- Fixed foot of a six-axis robot; it holds the first joint and takes in the cables. Datum: mounting face z 0, turning axis vertical, X forward.
- Below: four M20 bolts on a 454 square; two 10 mm dowels, 15 proud, at (211, 211) and (-211, -211).
- Above: a bearing ring, 372 across, at z 220, with sixteen M12 on a 348 circle. The reducer, 322 across, hangs down to z 185 in grease, and the heads of its sixteen M12 screws, on a 301 circle, to z 178.
- A 110 mm cable tube turns on the axis, down to z 156, in a 110x130x12 lip seal.
- Behind: a connector plate, 380 x 220, six M6. Cables of 28, 18, 14 and 12 mm run from it to the tube.
- The turret passes over at z 318. Its swinging stop, at z 290 to 314, needs a fixed nose about 250 behind the axis, good for 24 kN.
- Overturning 13,000 N m, twist 6,000 N m.
- 400 a year.

This piece is a grease well on top of a cable room, so I cast it in grey iron round one core that opens at the bottom and the back. Weight does no harm here. The overturning moment is worst when the arm points over a corner: it then puts 13,000 / (1.414 x 0.454) = 20 kN on one foot, which suits plain iron and M20 bolts.

The well is bored 322.4 mm and its floor lies at z 176, 9 mm under the reducer but only 2 mm under its screw heads. The tube's seal sits in that floor and keeps grease off the cables. Radial ribs, 27 mm wide, carry the ring's load from the narrow neck out to the wide drum.

The connector face leans back 10°. Above it stands the stop horn, which ends at z 312 and so passes 6 mm under the turret.

One dowel enters a round hole. The other enters a slot that points at the first, so small errors in their distance don't matter. Feet, ring face, well and connector face are milled, and the rest is painted as cast.

The model, in build123d:

```python
"""Base."""

from collections import namedtuple
from math import acos, atan2, cos, degrees, hypot, pi, radians, sin
from build123d import *

Holes = namedtuple("Holes", "plane spots m d depth tap sink_d sink fine", defaults=[0])  # the plane faces the drill; fine is a fine thread's pitch
Seat = namedtuple("Seat", "plane d depth lead", defaults=[0.8])  # a bored seat with its lead-in
Blend = namedtuple("Blend", "x y r")  # a rounded corner of an outline
Sheet = namedtuple("Sheet", "plane t outline flanges", defaults=[()])  # a flange: edge, side, outline along and up
Reducer = namedtuple("Reducer", "d pilot carrier length case flange plate bore cranks crank_r sun_d")
PITCH = {3: 0.5, 4: 0.7, 5: 0.8, 6: 1, 8: 1.25, 10: 1.5, 12: 1.75, 16: 2, 20: 2.5}
FINE, SPOT_FACE = {8: 1, 16: 1.5, 20: 1.5}, 1.5
ZERO_PIN = 6
TAP_DRILL = {3: 2.5, 4: 3.3, 5: 4.2, 6: 5, 8: 6.8, 10: 8.5, 12: 10.2, 16: 14, 20: 17.5}
CLEAR = {3: 3.4, 4: 4.5, 5: 5.5, 6: 6.6, 8: 9, 10: 11, 12: 13.5, 20: 22}
SINK = {4: 8, 5: 10, 6: 11, 8: 15, 10: 18, 12: 20, 20: 42}
WAY = {"+X": (1, 0, 0), "-X": (-1, 0, 0), "+Y": (0, 1, 0), "-Y": (0, -1, 0), "+Z": (0, 0, 1), "-Z": (0, 0, -1)}
CUT = Mode.SUBTRACT


def face(way, x=0, y=0, z=0):
    """The plane through a point that looks along an axis; its own x is Y on the X faces, and X on the others."""
    return Plane((x, y, z), x_dir=WAY["+Y" if "X" in way else "+X"], z_dir=WAY[way])


def polar(r, angle, x=0, y=0):
    return (x + r * cos(radians(angle)), y + r * sin(radians(angle)))


def circle_of(d, count, start=0):
    return [polar(d / 2, start + k * 360 / count) for k in range(count)]


def grid(xs, ys):
    return [(x, y) for x in xs for y in ys]


def oblong(x0, x1, y0, y1):
    return [(x0, y0), (x1, y0), (x1, y1), (x0, y1)]


def from_behind(spots):
    return [(y, -z) for y, z in spots]


def tapped(plane, spots, m, depth, drilled=0):
    return Holes(plane, spots, m, TAP_DRILL[m], drilled or depth + 3 * PITCH[m], depth, 0, 0)


def tapped_through(plane, spots, m, wall):
    return tapped(plane, spots, m, wall, wall)


def port(plane, spots, m, wall, spot_d=0):
    """A fine thread for a plug, through a wall; a plug with a sealing ring has a spot face."""
    return Holes(plane, spots, m, m - FINE[m], wall, wall, spot_d, SPOT_FACE if spot_d else 0, FINE[m])


def zero_hole(plane, depth, spot=(0, 0)):
    """One of a pair of reamed holes that take a setting pin when their joint stands at zero."""
    return plain(plane, [spot], ZERO_PIN, depth)


def clear(plane, spots, m, depth, sink=0):
    return Holes(plane, spots, m, CLEAR[m], depth, 0, SINK[m] if sink else 0, sink)


def plain(plane, spots, d, depth):
    return Holes(plane, spots, 0, d, depth, 0, 0, 0)


def slip_holes(plane, spots, d, depth):
    """Reamed oversize, to slide over the dowels that are pressed into the mating piece."""
    return plain(plane, spots, d + DOWEL_SLIP, depth)


def bend_r(t):
    return t if t < 6 else t + 2


XY, MIDDLE = Plane.XY, [(0, 0)]
DOWEL_SLIP = 0.03
DRAFT = 1.5
REDUCER = {  # Z runs from the carrier's mounting face into the unit
    "J1": Reducer(322, 280, 250, 105, (8, 100), (70, 100), 32, 150, (0, 180), 98, 150),
    "J2": Reducer(322, 280, 240, 98, (12, 82), (25, 55), 32, 54, (30, 150, 270), 62, 36),
    "J3": Reducer(250, 205, 170, 80, (10, 72), (22, 45), 28, 54, (90, 210, 330), 46, 28),
    "J4": Reducer(236, 190, 160, 62, (8, 64), (32, 60), 26, 86, (), 62, 86),
    "J5": Reducer(152, 128, 108, 54, (7, 52), (14, 30), 18, 46, (), 39, 46),
    "J6": Reducer(118, 96, 80, 44, (5, 42), (10, 24), 18, 18, (), 26, 18),
}
TUBE_SEAL = (110, 130, 12)
FOOT, FOOT_H, SKIRT_Z, BASE_H = 227, 39, 14, 220
FOOT_SPOTS, SPARE_SPOTS = grid((-FOOT, FOOT), (-FOOT, FOOT)), grid([-175], (-272, 272))
FOOT_DOWELS = [(way * (FOOT - 16),) * 2 for way in (1, -1)]
SKIRT_R, SKIRT_TOP, PAD_R = 279, 27, 35
SKIRT = [Blend(283, 60, 60), Blend(258, 160, 110), Blend(269, 269, 38), Blend(150, 254, 150), Blend(0, 302, 270), Blend(-112, 268, 45), Blend(-178, 331, 38),
         Blend(-288, 236, 38), Blend(-230, 160, 10)]
BASE_DRUM = [(267, 39), (260, 168), (192, 192), (188, BASE_H)]  # r, z
BASE_ROOM = [(0, -10), (508, -10), (494, 148), (482, 158), (410, 170), (352, 170), (320, 160), (0, 160)]
BASE_RIB, BASE_RIB_W, BASE_RIB_STEP = [(180, 188), (258, 160), (256, 185), (226, 190), (204, 209), (180, 215)], 27, 15
FOOT_PADS = [pad for side in (1, -1) for pad in ([(FOOT, side * FOOT, PAD_R)], [(-FOOT - 2, side * FOOT, PAD_R), (SPARE_SPOTS[0][0], side * 274, PAD_R)])]
BOX_X, BOX_W, BOX_H, BOX_LEAN = -378, 392, 235, 10
BOX_FACE = Plane((BOX_X, 0, SKIRT_Z), x_dir=WAY["-Y"], z_dir=(-cos(radians(BOX_LEAN)), 0, sin(radians(BOX_LEAN))))
BOX_ROOM, BOX_ROOM_W = [(-400, 30), (-170, 30), (-170, 146), (-266, 166), (-314, 219), (-400, 219)], 344
LEDGE = [(140, -216), (284, -108), (284, 108), (140, 216)]
WELL_Z, LEDGE_X, LEDGE_Z = 176, 267, 153
BASE_SEATS = [Seat(face("+Z", z=BASE_H), REDUCER["J1"].d + 0.4, BASE_H - WELL_Z), Seat(face("+Z", z=WELL_Z), TUBE_SEAL[1], TUBE_SEAL[2])]
LID_SPOTS = grid((-182, 182), (14, 112, 210))
HORN_Z, J1_ZERO = 312, (-270, 0)  # the horn on the connector box stops J1
HORN = [(164, -196, -250, 112, -340), (BOX_H - 1, -236, -270, 52, -330), (HORN_Z, -249, -267, 18, -305)]  # z, x of its nose, x and y of its shoulder, x of its back
HORN_BACK = Plane(((HORN[1][4] + HORN[2][4]) / 2, 0, (HORN[1][0] + HORN_Z) / 2), x_dir=WAY["+Y"], z_dir=(HORN[1][0] - HORN_Z, 0, HORN[2][4] - HORN[1][4]))
DRAIN_ANGLE, DRAIN_R, DRAIN_Z = 143, 220, 186  # at the foot of the J1 grease well
DRAIN_FACE = Plane(Rot(0, 0, DRAIN_ANGLE) * face("+X", DRAIN_R, 0, DRAIN_Z).location)
TRUNK_PAD_Z = 148
TRUNK_Z = 62
TRUNK_BRACKET = Sheet(face("+Z", z=TRUNK_PAD_Z - 4), 4, oblong(-136, -96, -76, 76),
                      [(3, -1, [(0, 0), (152, 0), (152, 102), (128, 102), Blend(128, 54, 8), Blend(24, 54, 8), (24, 102), (0, 102)])])
TRUNK_FACE = face("-X", TRUNK_BRACKET.outline[0][0] - bend_r(TRUNK_BRACKET.t) - TRUNK_BRACKET.t, 0, TRUNK_Z)
TRUNK_BRACKET_HOLES = {"foot": clear(face("-Z", z=TRUNK_BRACKET.plane.origin.Z), grid([-112], (-44, 44)), 8, TRUNK_BRACKET.t),
                       "frame": tapped_through(TRUNK_FACE, grid((-64, 64), (-14, 14)), 5, TRUNK_BRACKET.t)}
BASE_HOLES = {
    "trunks": tapped(face("-Z", z=TRUNK_PAD_Z), TRUNK_BRACKET_HOLES["foot"].spots, 8, 15),
    "feet": clear(face("+Z", z=FOOT_H), FOOT_SPOTS, 20, FOOT_H, 2),
    "spare": plain(face("+Z", z=FOOT_H), SPARE_SPOTS, 22, FOOT_H),
    "ring": tapped(face("+Z", z=BASE_H), circle_of(348, 16, 11.25), 12, 23),
    "lid": tapped(BOX_FACE, LID_SPOTS, 6, 14),
    "bar": tapped(face("+Z", LEDGE_X, 0, LEDGE_Z), MIDDLE, 8, 14),
    "earth": tapped(face("+Z", -362, 130, BOX_ROOM[0][1]), MIDDLE, 6, 9),
    "bosses": tapped(face("+Z", z=BOX_H), grid([-292], (-164, 164)), 10, 15),
    "plugs": port(face("+Z", z=183), [polar(235, a) for a in (112.5, -112.5)], 16, 26),
    "drain": port(DRAIN_FACE, MIDDLE, 8, 60)._replace(tap=10),
    "saddle": tapped(HORN_BACK, grid([0], (-14, 14)), 6, 12),
}
BASE_DOWEL, BASE_ZERO = slip_holes(face("-Z"), from_behind(FOOT_DOWELS[:1]), 10, 17), zero_hole(face("+Z", z=HORN_Z), 10, J1_ZERO)
DOWEL_SLOT = [(*polar(way, 45, *FOOT_DOWELS[1]), BASE_DOWEL.d / 2) for way in (-1, 1)]  # it points at the first dowel, so the second only clocks the base
TUBE_D = TUBE_SEAL[0]


def steps(start, *lands):
    """A stepped outline from start: each land is a diameter and the z where it ends."""
    ends = [start, *(z for _, z in lands)]
    return [(d, z) for (d, _), a, b in zip(lands, ends, ends[1:]) for z in (a, b)]


def belt_points(circles, grow=0):
    """Where a belt round the circles (x, y, r; anticlockwise) runs on to each, is half way round it, and leaves it."""
    normals = [atan2(b[1] - a[1], b[0] - a[0]) - acos((a[2] - b[2]) / hypot(b[0] - a[0], b[1] - a[1])) for a, b in zip(circles, circles[1:] + circles[:1])]
    return [[polar(r + grow, degrees(on + part * ((off - on) % (2 * pi))), x, y) for part in (0, 0.5, 1)]
            for (x, y, r), on, off in zip(circles, normals[-1:] + normals, normals)]


def sketch(plane, outline, r=0):
    """A polygon with corner radius r, or with blends at single corners; or a belt round circles."""
    with BuildSketch(plane) as drawn:
        if len(outline[0]) == 2 or isinstance(outline[0], Blend):
            corners = [corner[:2] for corner in outline]
            area = sum(a[0] * b[1] - a[1] * b[0] for a, b in zip(corners, corners[1:] + corners[:1]))
            Polygon(*(corners if area > 0 else corners[::-1]), align=None)
            if r:
                fillet(drawn.vertices(), r)
            for blend in (corner for corner in outline if isinstance(corner, Blend)):
                fillet(drawn.vertices().sort_by_distance(blend[:2])[0], blend.r)
        elif len(outline) == 1:
            with Locations(outline[0][:2]):
                Circle(outline[0][2])
        else:
            arcs = belt_points(outline)
            with BuildLine():
                for arc, following in zip(arcs, arcs[1:] + arcs[:1]):
                    ThreePointArc(*arc)
                    Line(arc[2], following[0])
            make_face()
    return drawn.sketch


def prism(plane, outline, z0, z1, r=0, draft=0, mode=Mode.ADD):
    extrude(sketch(plane.offset(z0), outline, r), abs(z1 - z0), dir=plane.z_dir * (1 if z1 > z0 else -1), taper=draft, mode=mode)


def rounds(plane, d, z0, z1, spots=MIDDLE, mode=Mode.ADD):
    with BuildSketch(plane.offset(z0)) as drawn:
        with Locations(*spots):
            Circle(d / 2)
    extrude(drawn.sketch, z1 - z0, mode=mode)


def through_axis(plane):
    return Plane(plane.origin, x_dir=plane.x_dir, z_dir=-plane.y_dir)


def spun(plane, profile, mode=Mode.ADD):
    """A profile of (d, z), revolved about the plane's axis."""
    return revolve(sketch(through_axis(plane), [(d / 2, z) for d, z in profile]), Axis(plane.origin, plane.z_dir), mode=mode)


def spokes(plane, outline, width, angles, draft=0):
    """Radial ribs of one outline (r, z)."""
    radii, levels = zip(*outline)
    with BuildPart(mode=Mode.PRIVATE) as rib:
        prism(through_axis(plane), outline, -width / 2, width / 2)
        if draft:
            prism(plane, oblong(0, 2 * max(radii), -width / 2, width / 2), min(levels) - 1, max(levels) + 1, draft=draft, mode=Mode.INTERSECT)
    add([rib.part.rotate(Axis(plane.origin, plane.z_dir), angle) for angle in angles])


def drill(*patterns):
    tools = []
    for h in patterns:
        lands = [(d, -depth) for d, depth in ((h.sink_d, h.sink), (h.m, h.tap), (h.d, h.depth)) if depth]
        tool = spun(XY, [(0, 0.5), *dict.fromkeys(steps(0.5, *lands)), (0, -h.depth - 0.3 * h.d)], Mode.PRIVATE)
        tools += [tool.moved(h.plane.location * Pos(*spot)) for spot in h.spots]
    add(tools, mode=CUT)


def bore(seats, stock=0):
    """Seats with their lead-ins; with stock, as they are cored."""
    for plane, d, depth, lead in seats:
        mouth = [(d + 2 * lead, 0), (d, -lead)] if lead and not stock else [(d - 2 * stock, stock)]
        spun(plane, [(0, stock), *mouth, (d - 2 * stock, stock - depth), (0, stock - depth)], CUT)


def base_drum(stock):
    foot, shoulder, neck, top = BASE_DRUM
    with BuildPart() as drum:
        with BuildSketch(Plane.XZ) as section:
            with BuildLine():
                Polyline(foot, shoulder, neck, top, (top[0] - 0.2, BASE_H + 6), (0, BASE_H + 6), (0, SKIRT_Z), (SKIRT_R - 2, SKIRT_Z), (SKIRT_R - 2, SKIRT_TOP))
                RadiusArc((SKIRT_R - 2, SKIRT_TOP), foot, 14)
            make_face()
            fillet(section.vertices().filter_by_position(Axis.Y, shoulder[1], neck[1]), 8)
        revolve(axis=Axis.Z)
        split(bisect_by=XY.offset(BASE_H + stock), keep=Keep.BOTTOM)
    return drum.part


def flared_side(z, x, half, r):
    """A block that stands out from the base's drum to x, and flares into it with radius r."""
    with BuildSketch(XY.offset(z)) as plan:
        Circle(BASE_DRUM[0][0] - 4)
        with Locations((x / 2, 0)):
            RectangleRounded(abs(x), 2 * half, 16)
        fillet([v for v in plan.vertices() if abs(hypot(v.X, v.Y) - BASE_DRUM[0][0] + 4) < 0.1 and abs(abs(v.Y) - half) < 0.1], r)
    return plan.sketch


def connector_box(stock):
    with BuildPart() as box:
        extrude(flared_side(SKIRT_Z, BOX_X - 30, BOX_W / 2, 90), BOX_H - SKIRT_Z, taper=DRAFT)
        prism(face("-Y"), [(-312, BOX_H + 8), (-258, 182), (-130, 160), (-110, 0), (320, 0), (320, BOX_H + 8)], -BOX_W, BOX_W, mode=CUT)
        split(bisect_by=BOX_FACE.offset(stock), keep=Keep.BOTTOM)
    return box.part


def stop_horn():
    with BuildPart() as horn:
        loft([sketch(XY.offset(z), [(nose, 0), (x, y), (back, y), (back, -y), (x, -y)], 5) for z, nose, x, y, back in HORN], ruled=True)
    return horn.part


stock = 0

with BuildPart() as base:
    add(base_drum(stock))
    spokes(XY, BASE_RIB, BASE_RIB_W, [side * angle for side in (1, -1) for angle in range(2 * BASE_RIB_STEP, 136, BASE_RIB_STEP)], 4)
    add(connector_box(stock))
    add(stop_horn())
    prism(XY, SKIRT + [corner._replace(y=-corner.y) for corner in SKIRT[::-1]], SKIRT_Z, SKIRT_TOP, draft=4)
    for pad in FOOT_PADS:
        prism(XY, [(x, y, r + 4) for x, y, r in pad], SKIRT_Z, FOOT_H, draft=8)
        prism(XY, pad, SKIRT_Z, -stock, draft=3)
    prism(XY, LEDGE, SKIRT_Z, LEDGE_Z, 30, 2)
    prism(XY, oblong(180, 255, -102, 102), LEDGE_Z, 184, 8, 2)
    spokes(XY, [(180, 184), (230, 184), *BASE_RIB[-2:]], BASE_RIB_W, (-BASE_RIB_STEP, 0, BASE_RIB_STEP), 4)
    prism(face("-Y"), [(254, LEDGE_Z), (300, LEDGE_Z), (300, 200), (252, 200)], -110, 110, mode=CUT)
    for holes, r in ((BASE_HOLES["bosses"], 18), (BASE_HOLES["plugs"], 14)):
        for spot in holes.spots:
            prism(XY, [(*spot, r)], BASE_DRUM[1][1], holes.plane.origin.Z, draft=2)
    prism(XY.rotated((0, 0, DRAIN_ANGLE)), oblong(180, DRAIN_R + 0.4, -10, 10), BASE_DRUM[1][1], DRAIN_Z + 10, 3, DRAFT)
    spun(XY, BASE_ROOM, CUT)
    prism(face("-Y"), BOX_ROOM, -BOX_ROOM_W / 2, BOX_ROOM_W / 2, mode=CUT)
    for spot in BASE_HOLES["trunks"].spots:
        prism(XY, [(*spot, 17)], BASE_ROOM[-1][1], TRUNK_PAD_Z, draft=10)
    rounds(XY, TUBE_D + 8, 150, BASE_H, mode=CUT)
    bore(BASE_SEATS, stock)
    if not stock:
        drill(*BASE_HOLES.values(), BASE_DOWEL, BASE_ZERO)
        prism(XY, DOWEL_SLOT, 0, BASE_DOWEL.depth, mode=CUT)

result = base.part
```
